- Job: join a flywheel and a crank disc through the frame of a small hot-air engine, and keep their cranks a quarter turn apart.
- Datum: the plane midway between the bearings.
- Two ball bearings, 4 mm bore and 4 mm wide, centred 4 mm each side of the datum. The shaft must slide through them by hand.
- The flywheel's outer face is 14 mm out on one side. Its M3 set screw bears 10.5 mm out.
- The disc's outer face is 14 mm out on the other side. Its M3 set screw bears 11.7 mm out, a quarter turn clockwise from the flywheel's, seen from the disc's end.
- Both set screws have 2 mm flat points. Neither wheel may have the shaft standing proud.
- Worst load: 20 N across the shaft at the flywheel's outer face. Speed up to 1,500 rpm.
- Dry indoor use, handled by pupils; 10,000 a year.

The shaft is 28 mm long, flush with both outer faces. It is stainless 303, turned, milled and then ground to 3.99 mm, which leaves 0.01 mm play in the bearings. It won't rust from handling.

Strength is ample: 20 N × 10 mm over a section modulus of 6.2 mm³ gives 32 MPa.

Each set screw gets a flat 0.4 mm deep and 4 mm long. On this diameter the flat is 2.4 mm wide, so the 2 mm point sits fully on it.

The flats are a quarter turn apart, so they set the crank phase without a jig. They also keep screw burrs below the round surface, and the shaft still draws out through its bearings. The ends have 0.2 mm chamfers to enter them.

The part in CadQuery (millimetres):

```python
"""Shaft. The flywheel's flat faces -x, and the crank disc's is a quarter turn on."""

import cadquery as cq

PHASE = 90
SHAFT_D, SHAFT_L = 4, 28
FLAT_DEPTH, FLAT_L = 0.4, 4  # flats under the set screws
SHAFT_PLAY = 0.01  # g6: the shaft slides through the inner rings, and flywheel and disc locate it
WHEEL_T = 7
DISC_SCREW = 2.3

shaft = (
    cq.Workplane("XY", origin=(0, 0, -SHAFT_L / 2))
    .circle((SHAFT_D - SHAFT_PLAY) / 2)
    .extrude(SHAFT_L)
    .edges("%CIRCLE")
    .chamfer(0.2)
)
for z, angle in ((WHEEL_T / 2 - SHAFT_L / 2, 180), (SHAFT_L / 2 - DISC_SCREW, 180 - PHASE)):
    flat = (
        cq.Workplane("XY")
        .box(2 * FLAT_DEPTH, SHAFT_D, FLAT_L)
        .translate((SHAFT_D / 2, 0, z))
        .rotate((0, 0, 0), (0, 0, 1), angle)
    )
    shaft = shaft.cut(flat)

result = shaft
```
